- Presses a friction lining in the slipping clutch of a camera head's tilt shaft, and turns with the shaft.
- Datum: the lining's outer face, with distances outward along the shaft.
- Lining: 16 mm outside, 12 mm inside, dry. It lies in a Ø16.4 recess of the gear wheel, whose rim reaches to +0.25.
- Shaft: a Ø8 step with two flats 6 mm apart. The step ends at +1.05, and the shaft is Ø5 beyond.
- Disc springs, 10 mm outside, press from the outer side with 50 N. They must bear on this part and never on the step.
- Torque through this part: 0.1 N m, in both directions, with little play.
- Inside a sealed housing.
- 400 a year.

The thickness follows from the shaft's step. At 1.2 mm the washer stands 0.15 mm beyond it, so the springs always press the washer. The Ø16 outside covers the whole lining and enters the wheel's recess with 0.2 mm all round.

The springs push at Ø10 and the lining answers at a mean Ø14.1, so the washer is bent like a shallow dish. The stress is only about 25 MPa, and it stays flat enough to load the lining evenly.

The hole is Ø8.05 with flats 6.02 mm apart. That 0.02 mm of play lets the washer turn about 0.4° on the shaft.

I turn the disc from 303 stainless, broach the flatted hole straight through, and tumble it to take off burrs that would score the lining.

The part in build123d (millimetres):

```python
"""Tilt keyed washer."""

from build123d import *

LINING_D = 16
TILT_KEYED_T = 1.2
KEY_PLAY, BORE_PLAY = 0.02, 0.05  # a keyed washer turns 0.4 degrees on its flats
TILT_KEY_D = 8
TILT_FLATS = 6
LOW = (Align.CENTER, Align.CENTER, Align.MIN)


def key_outline(shaft, flats):
    """The broached hole of a keyed washer."""
    with BuildSketch() as outline:
        Circle((shaft + BORE_PLAY) / 2)
        Rectangle(LINING_D, flats + KEY_PLAY, mode=Mode.INTERSECT)
    return outline.sketch


with BuildPart() as washer:
    Cylinder(LINING_D / 2, TILT_KEYED_T, align=LOW)
    extrude(key_outline(TILT_KEY_D, TILT_FLATS), TILT_KEYED_T, mode=Mode.SUBTRACT)

result = washer.part
```
